A robot gripper has two fingers, 40 a year in all. This piece is the solid end of one, behind its rubber pad. Datum: x from the plane where the shut pads meet, y from the wrist axis toward the tips.

Two side plates, 20 mm apart, hold the piece between them. Each has 5.5 mm holes at (22, 506), (18, 536) and (15, 566). Their outer edge runs from x 58 at y 432 to x 24 at y 580, and nothing may project beyond it or past y 580.

The pad is 4 mm thick, 20 wide and 80 long, and is glued on from y 498 to 578. When the jaws shut, the tips must touch first, so that thin wires can be picked up.

Each pad presses with up to 1,270 N and carries half of a 50 kg load. Expect knocks against concrete.

The piece fills the gap between the plates and gives the pad a firm back, so I mill it as a 20 mm thick wedge from 7075-T6, which resists dents at the tip. It is anodised.

The wedge is 86 mm long, from y 494 to 580. It tapers from about 38 mm wide at the heel to 20 mm at the tip, and so follows the plates' outer edge from inside. A slim tip gets between things.

The pad's face is tilted by 0.2°. It lies at x 4.0 at the tip and 4.3 at the heel. With 4 mm of rubber, and the wedge set as described below, the tips meet first, and the heels are then some 0.3 mm each from the middle; grip force closes that gap.

Three M5 threads run right through the 20 mm. Screws enter them from both plates, so the three holes do for six screws.

The screws don't set the tilt. Each has 0.25 mm of play to either side in its 5.5 mm hole, and over the 60 mm between the outer holes that lets the wedge turn by up to 0.5° either way, more than its 0.2°. So they are tightened with the jaws lightly shut, the tips touching and a 0.6 mm feeler gauge between the heels of the two pads. A hard knock can shift the wedge, so that gap is checked again after one.

CAD program (build123d, mm):

```python
"""Finger."""

import math
from build123d import *

PITCH = {3: 0.5, 4: 0.7, 5: 0.8, 6: 1, 8: 1.25, 10: 1.5, 12: 1.75}
TAP_DEPTH = {3: 7, 4: 10, 5: 12, 6: 15, 8: 19, 10: 23}
TIP = 580
TOE_IN = 0.2
FINGER_SCREWS = [(22, 506), (18, 536), (15, 566)]
PLANES = {"x": Plane.YZ, "y": Plane.XZ, "z": Plane.XY}  # sketches across x are drawn in (y, z), across y in (x, z)
WAYS = {"+x": (1, 0, 0), "-x": (-1, 0, 0), "+y": (0, 1, 0), "-y": (0, -1, 0), "+z": (0, 0, 1), "-z": (0, 0, -1)}
DOWNWARD = (Align.CENTER, Align.CENTER, Align.MAX)


def polar(r, angle, at=(0, 0)):
    return at[0] + r * math.cos(math.radians(angle)), at[1] + r * math.sin(math.radians(angle))


def outline(*points, r=0):
    """A polygon; a third number at a corner is its radius, r that of all others."""
    with BuildSketch() as sketch:
        with BuildLine():
            Polyline(*[p[:2] for p in points], close=True)
        make_face()
        for x, y, radius in [(*p, r)[:3] for p in points]:
            if radius:
                fillet(sketch.vertices().sort_by_distance((x, y, 0))[0], radius)
    return sketch.sketch


def pad(sketch, start, end, across="z", mode=Mode.ADD):
    way = Vector(WAYS["+" + across])
    extrude(Pos(way * min(start, end)) * (PLANES[across] * sketch), abs(end - start), dir=way, mode=mode)


def on(face, level, points=((0, 0),)):
    """Places on a face that looks along "+x" to "-z", each with its z pointing out of the metal."""
    k = "xyz".index(face[1])
    return [Plane((*p[:k], level, *p[k:]), x_dir=(0, 1, 0) if k == 0 else (1, 0, 0), z_dir=WAYS[face]).location for p in points]


def drill(places, d, depth):
    with Locations(*places):
        Cylinder(d / 2, depth, align=DOWNWARD, mode=Mode.SUBTRACT)


def tap(places, m, through=0, depth=0):
    """Tapped holes, through a wall of that thickness or blind."""
    drill(places, m, through or depth or TAP_DEPTH[m])
    if not through:
        drill(places, round(m - PITCH[m] + 0.01, 1), (depth or TAP_DEPTH[m]) + 2 * PITCH[m])


with BuildPart() as block:
    pad(outline((*polar(TIP - 494, TOE_IN - 90, (4, TIP)), 2), (42, 494, 3), (24, TIP, 5), (4, TIP, 2)), -10, 10)
    tap(on("+z", 10, FINGER_SCREWS), 5, 20)

result = block.part
```
